- Bottom of the ring-shaped basin that catches slurry under a lapping machine's plates and leads it to one drain.
- Heights count from the cabinet's deck, radii from the machine's upright axis.
- Outer wall: 1318 mm inside, from +6 to -55 mm. Inner collar: 570 mm outside, from +15 to -47 mm. Both stand upright, and both joints must be tight.
- Drain spout: upright tube, 50 mm outside, its axis at 620 mm radius, its top at -49.5 mm.
- A loose splash guard, 1316 mm across, stands just inside the wall with its lower edge at -21 mm.
- A turning skirt, 616 mm across, sinks to -26 mm.
- Load: at worst the tank's whole 28 litres, if the drain is blocked.
- Water-based alumina slurry that settles where it stands.
- 40 a year.

Grit settles on a level floor, so this one slopes to the drain. A flat ring laid at 1.2° does that without any forming: it falls 1 in 48, or 27.6 mm from side to side.

The slope has little room. With its middle at -36 mm, the high edge passes 1.2 mm under the splash guard, and the floor stays 3.5 mm below the sunken skirt. At 1.4° it would touch the guard. The low edge still lies inside the wall, with 2 mm of wall below it for the weld.

The ring is laser-cut from 3 mm stainless 304, which stands the wet. Its bore is 570.2 mm, because a tilted hole looks narrower to an upright collar. The drain hole is 50.2 mm for the same reason, and lies near the wall, at the low side.

With all 28 litres standing on it, the sheet sags about 1 mm at the collar, which only the floor carries. That is small against the slope, so no puddle forms.

The model, in CadQuery:

```python
"""Basin floor, drawn flat: its upper face is on z = 0, its middle on the machine's axis, and the drain on +x.

In the machine the middle of that face lies 36 mm below the deck, and +x dips by BASIN_FALL degrees.
"""

from math import cos, radians
import cadquery as cq

GUARD_D = 1316
BASIN_D = GUARD_D + 6
BASIN_T = 2
BASIN_FLOOR_T = 3
BASIN_COLLAR = 570
BASIN_FALL = 1.2
WELD_PLAY = 0.2
DRAIN_R = 620
DRAIN_D = 50


floor = (
    cq.Workplane("XY")
    .circle((BASIN_D - 2 * BASIN_T) / 2)
    .circle((BASIN_COLLAR + WELD_PLAY) / 2)
    .moveTo(DRAIN_R / cos(radians(BASIN_FALL)), 0)
    .circle((DRAIN_D + WELD_PLAY) / 2)
    .extrude(-BASIN_FLOOR_T)
)

result = floor
```
